The front bumper of a robot vacuum slides back 4 mm when it hits something. It is lowered on from above, and one part below must then keep it from riding up and guide it at the nose. We need 100,000 a year.

Radii are from the robot's axis with the bumper out, angles from straight ahead, heights from the floor.

- Bumper: six boss feet at height 22.0, radius 153, at ±4.5, ±28 and ±58 degrees, piloted for 2.2 mm screws. Outer skin at radius 157.8.
- Chassis lugs: undersides at 22.2, reaching radius 151.2, 10 mm wide, at ±19 and ±67 degrees.
- Chassis nose: 9 mm wide, from 22.2 to 24.2 high, reaching 151.4 mm forward of the axis.
- Chassis wall: radius 144.3 at height 22, and 144.5 at 22.2.
- Nothing below 18 mm, where door sills pass.

One flat arc can reach all six bosses and pass under all four lugs, so this is a 150 degree strip, 2 mm thick, moulded in ABS. It lies at 20 to 22 mm height, above the sills, and 0.2 mm below the lugs.

The outer edge has a radius of 156 mm. The inner edge has a radius of 146 mm, but its centre is 3.4 mm forward. With the bumper out the strip still reaches 2 mm under the front lugs, and after 4 mm of travel its inner edge clears the chassis wall by about 1 mm.

Two upright keys stand 0.2 mm from each side of the nose and guide the bumper there. They start 149.4 mm forward of the axis, so after 4 mm of travel they clear the chassis wall, which beside the nose lies 144.4 mm forward, by 1 mm, and they still overlap the nose by 2 mm with the bumper out. Keys that started at 148.6 mm, inside the strip's inner edge, would clear the wall by only 0.2 mm. The strip can shift 0.3 mm in its screw holes, so they could strike the wall before the travel ends.

The outer holes lie 2 x 153 x sin 58° = 260 mm apart, where two mouldings scatter noticeably. The holes are therefore 2.8 mm for 2.2 mm screws, with 1.6 mm of strip left outside them.

The model, in CadQuery:

```python
"""Retaining strip."""

import math
import cadquery as cq

SIDES = (1, -1)  # left, right
WALL = 2.0
BUMPER_FOOT = 22.0
FRONT_R = 144.5
LEDGE_Z = 22.2
BUMPER_TRAVEL = 4.0
NOSE_W, KEY_X = 9.0, 150.0
BUMPER_SCREW_R = 153.0
STRIP_CLEAR = 2.8
BUMP_SWITCH_ANGLE = 58.0
BUMPER_SCREWS = [s * a for a in (4.5, 28, BUMP_SWITCH_ANGLE) for s in SIDES]


def polar(r, angle):
    return r * math.cos(math.radians(angle)), r * math.sin(math.radians(angle))


foot = cq.Workplane("XY", origin=(0, 0, BUMPER_FOOT - WALL))
top = cq.Workplane("XY", origin=(0, 0, BUMPER_FOOT))

strip = (
    foot.moveTo(*polar(156, -75))
    .threePointArc((156, 0), polar(156, 75))
    .lineTo(*polar(140, 75))
    .threePointArc((140, 0), polar(140, -75))
    .close()
    .extrude(WALL)
)
strip = strip.cut(foot.center(BUMPER_TRAVEL - 0.6, 0).circle(FRONT_R + 1.5).extrude(WALL))

# Keys on each side of the chassis' nose, which stay clear of its wall at full travel
keys = (
    top.pushPoints([(KEY_X + 1.7, s * (NOSE_W / 2 + 1.4)) for s in SIDES])
    .rect(4.6, 2.4)
    .extrude(LEDGE_Z + WALL - BUMPER_FOOT)
)
strip = strip.union(keys)

screws = (
    foot.pushPoints([polar(BUMPER_SCREW_R, angle) for angle in BUMPER_SCREWS])
    .circle(STRIP_CLEAR / 2)
    .extrude(WALL)
)
result = strip.cut(screws)
```
